This is the hollow motor shaft of a robot's wrist joint. It drives the wave generator of a strain wave gear at up to 3,030 rpm, with at most 1 N·m.

From the output end, in mm:

| Neighbour | Bore | From – to |
|---|---|---|
| Ball bearing | 17 | 0 – 5 |
| Wave generator, pressed on | 18.8 | 6.5 – 12 |
| Ball bearing | 17 | 21.4 – 26.4 |
| Rotor hub, pressed on | 16 | 34 – 54 |

A spring pushes the second bearing toward the output with 65 N, and the wave generator adds up to 40 N of thrust either way. Shoulders must fix both bearings and the wave generator. A tube, 12 mm across, which turns slowly with the output, runs through the whole shaft and must never touch it. The gear's grease is around the first half. Run-out goes straight into gear and encoder. 12,000 a year.

The diameters follow from the order of assembly. From the output end come a 17 mm bearing seat, the 18.83 mm seat for the wave generator and a 19.8 mm collar. From the other end come the 16.04 mm hub seat and the second 17 mm bearing seat. Each part slides freely over the smaller seats before its own and stops at a shoulder; the collar locates the wave generator on one side and the rear bearing on the other.

The bore is 13 mm, leaving 0.5 mm round the tube. The thinnest wall, under the hub, is 1.5 mm; 1 N·m gives only about 2 MPa there. Stress does not set the sizes, then, but true running and press fits do.

I turn the shaft from heat-treated 42CrMo4, so no hardening can bend it afterwards, and grind all four seats in one holding to keep them on one axis. The shoulder for the rear bearing is held to 0.05 mm because it sets the spring's preload.

The part in build123d (millimetres):

```python
"""Small shaft. Its output end lies at Z = -51, and Z points from there to the rotor hub's end, at 3."""

import math
from types import SimpleNamespace as Sizes
from build123d import *

SEAM_FILLET = 1
LIP_BACK = 0.6
LARGE = Sizes(
    name="Large", radius=58, end=-63.5, port=63.5, rim=34, slope=23,
    cap_top=62.5, cap_tilt=6, cap_edge=10, cap_dome=3, cap_screw_r=52, cap_screws=((45, 56, 16), (-45, 56, 16), (135, 45, 35), (-135, 45, 35)),  # angle, seat, length
    wall=3.5, floor=-21, floor_t=8, post_r=48.5, posts=(75, 165, -165, -75), lead_turn=20, way=6,  # housing
    gear_r=55, bolt_r=51, bolts=12, screw=4, bolt_length=35, brim=-29, brim_t=3, cup_r=31.5, race_r=42, roller=3.5,  # strain wave gear, size 25
    spline=-60, spline_top=-48, spline_r=42.5, spline_bolt_r=35.5, spline_bolts=16, spline_bolt_length=25, web=5,  # its output
    bearing="6805", seat_r=12.5, bearing_r=18.5, bearing_w=7, collar_r=14.4, tube_r=8.5, tube_seat=7.5, liner=0.5,  # hollow shaft
    stator_r=38, stack=-15, stack_top=6, winding=5, slots=18, rotor_r=23.5, hub_r=19,  # motor
    star=13.5, star_t=2, star_r=40.5, star_teeth=4, star_seat_r=17.5, friction_t=1, clip_groove_r=16.5, clip_t=1.5, pin_r=43, pin_turn=180,  # brake
    output_pole=1.5, motor_pairs=56, board_r=52.5, pad=(42, 16, 35),  # encoders, board and thermal pad
    sockets={"J1": (-26, 6), "J2": (30, -16), "J3": (30, 15), "J4": (-32, -22), "J5": (-27, -7)})  # to shaft, port, motor, brake and wrists
SMALL = Sizes(
    name="Small", radius=38, end=-52, port=40, rim=23.2, slope=22,
    cap_top=53, cap_tilt=3, cap_edge=7, cap_dome=1.5, cap_screw_r=32, cap_screws=((60, 41.5, 20), (-60, 41.5, 20), (180, 37, 35)),
    wall=3, floor=-20, floor_t=6, post_r=31, posts=(90, 157.5, -157.5, -90), lead_turn=28, way=4.5,  # housing
    gear_r=35, bolt_r=32, bolts=8, screw=3, bolt_length=25, brim=-25.5, brim_t=2.5, cup_r=17.8, race_r=26, roller=2.5,  # strain wave gear, size 14
    spline=-46, spline_top=-39, spline_r=25, spline_bolt_r=22, spline_bolts=8, spline_bolt_length=16, web=4,  # its output
    bearing="6803", seat_r=8.5, bearing_r=13, bearing_w=5, collar_r=9.9, tube_r=6, tube_seat=5.5, liner=0.3,  # hollow shaft
    stator_r=25, stack=-15, stack_top=-1, winding=4, slots=12, rotor_r=15, hub_r=11.5,  # motor
    star=7.5, star_t=1.5, star_r=26, star_teeth=4, star_seat_r=12, friction_t=0.8, clip_groove_r=11.45, clip_t=1.2, pin_r=28.5, pin_turn=-128,  # brake
    output_pole=1.28, motor_pairs=48, board_r=34, pad=(20, 6, 24.5),  # encoders, board and thermal pad
    sockets={"J1": (-22.5, 0), "J2": (17, -16), "J3": (20, 10), "J4": (-7, -24), "J5": (13.5, 0.5)})  # to shaft, port, motor, brake and tool
PRESS = 0.02
LARGE.preload = Sizes(waves=3, width=3, strip=0.7, room=3.6, press=2.1, newtons=165)  # above the wave generator's thrust of 120 N with 0.55 more room
SMALL.preload = Sizes(waves=3, width=2.3, strip=0.4, room=2.6, press=1.9, newtons=65)  # above its 40 N with 0.7 more
LARGE.drag = Sizes(waves=4, width=5, strip=0.7, room=4, press=1.8, newtons=450)  # between greased bronze washers (friction 0.14) the star wheel slips at 2.5 N m
SMALL.drag = Sizes(waves=4, width=3, strip=0.3, room=2.5, press=2.3, newtons=80)  # and at 0.3 N m
LARGE.steady = Sizes(bought="BEARING 6803", seat_r=8.5, bearing_r=13, bearing_w=5, collar_r=9.9)
SMALL.steady = Sizes(bought="thin ball bearing 6701-ZZ, 12 x 18 x 4", seat_r=6, bearing_r=9, bearing_w=4, collar_r=7)
CABLE_TUBE_WALL = 1
OUTPUT_PAIRS = 32
MOTOR_POLE = 1.2
CODE_RING_T = 2
LARGE.cam_press, SMALL.cam_press, BEARING_PRESS, STEADY_PRESS = PRESS, 0.015, 0.006, 0.004  # on the radius
PLATE_T = 2.5
BOARD_GAP = 3
SENSOR_GAP = 1.5
GUIDE_POST = (2.6, 4.4, 16)
TIE_POST = 5
LARGE.gate, SMALL.gate, GATE_T, GATE_STUB = 4.4, 2.8, 2.3, 0.3  # width and thickness of the mounting plate's gate, and the stub that trimming leaves
PIN_HEAD = 3
PLUNGER_REACH = 12.5
for m in (LARGE, SMALL):
    m.room_r = m.radius - m.wall
    m.lip = m.end + LIP_BACK
    m.sleeve_top = m.stack_top + 1.5
    m.pin_seat = m.star - PIN_HEAD - 1
    m.solenoid = m.pin_seat + PIN_HEAD + PLUNGER_REACH
    m.clip = m.star + m.star_t + m.friction_t
    m.drag_seat = m.star - m.friction_t - m.drag.room
    m.flat_r, m.flats = m.clip_groove_r - 0.2, m.drag_seat + 1.5
    m.plate = m.clip + m.clip_t + 3
    m.board = m.plate + PLATE_T + BOARD_GAP
    m.ring_top = m.board - SENSOR_GAP
    m.front_bearing = m.spline - m.bearing_w
    m.rear_bearing = m.floor - 2 - m.preload.room - m.bearing_w
    m.tube_end = m.front_bearing - 1 - m.tube_seat
    m.tube_top = m.ring_top - 0.5 - m.liner
    m.tube_bore = m.tube_r - CABLE_TUBE_WALL
    m.wire_r = m.tube_bore - m.liner
    m.guide_r = m.wire_r + GUIDE_POST[0] + 0.3
    m.hub_top = m.ring_top - CODE_RING_T - 0.5
    m.steady.z = m.hub_top - 0.5 - m.steady.bearing_w
    m.master_r = OUTPUT_PAIRS * m.output_pole / math.pi
    m.track_r = m.motor_pairs * MOTOR_POLE / math.pi
    m.brim_r = m.bolt_r - m.screw
    m.cam_seat_r = m.collar_r - 0.5
    m.hub_seat_r = m.seat_r - 0.5
    m.drag_r = m.star_seat_r + 0.2 + m.drag.width
    m.tie_r = m.board_r - m.way - TIE_POST / 2
    m.ring_seat = m.clip + m.clip_t + 0.5


def broken(points, edge=0.3):
    """An outline (r, z) with its square outside corners chamfered; a third number is that corner's own chamfer."""
    area = sum(a[0] * b[1] - b[0] * a[1] for a, b in zip(points, points[1:] + points[:1]))
    outline = []
    for before, corner, after in zip(points[-1:] + points[:-1], points, points[1:] + points[:1]):
        at = Vector(*corner[:2])
        u, v = (at - Vector(*before[:2])).normalized(), (Vector(*after[:2]) - at).normalized()
        square = u.cross(v).Z * math.copysign(1, area) > 0.99 and at.X > 0
        size = corner[2] if len(corner) > 2 else edge * square
        outline += [(p.X, p.Y) for p in ((at - u * size, at + v * size) if size else (at,))]
    return outline


def half_section(points, place=Location(), groove=None):
    """The sketch of an outline (r, z), to be revolved about the Z of its place; the corners at the radius groove are rounded."""
    with BuildSketch(Plane(place * Plane.XZ.location)) as sketch:
        with BuildLine():
            Polyline(*points, close=True)
        make_face()
        if groove:
            fillet(sketch.vertices().filter_by(lambda v: abs(v.X - groove) < 0.01), SEAM_FILLET)
    return sketch.sketch


def shaft_seats(m):
    """Radii under the bearings, the wave generator and the rotor hub, with their interference."""
    return m.seat_r + BEARING_PRESS, m.cam_seat_r + m.cam_press, m.hub_seat_r + PRESS


def shaft_outline(m):
    bore, top, (seat, cam, hub) = m.tube_r + 0.5, m.stack_top + 4, shaft_seats(m)
    return broken([(bore, m.front_bearing), (seat, m.front_bearing, 0.5), (seat, m.spline), (cam, m.spline), (cam, m.spline_top),
                   (m.collar_r, m.spline_top, 0), (m.collar_r, m.rear_bearing), (seat, m.rear_bearing), (seat, m.stack - 2, 0.15),
                   (hub, m.stack - 2), (hub, top, 0.5), (bore, top)])


points = shaft_outline(SMALL)

with BuildPart() as piece:
    revolve(half_section(points), Axis.Z)

result = piece.part
```
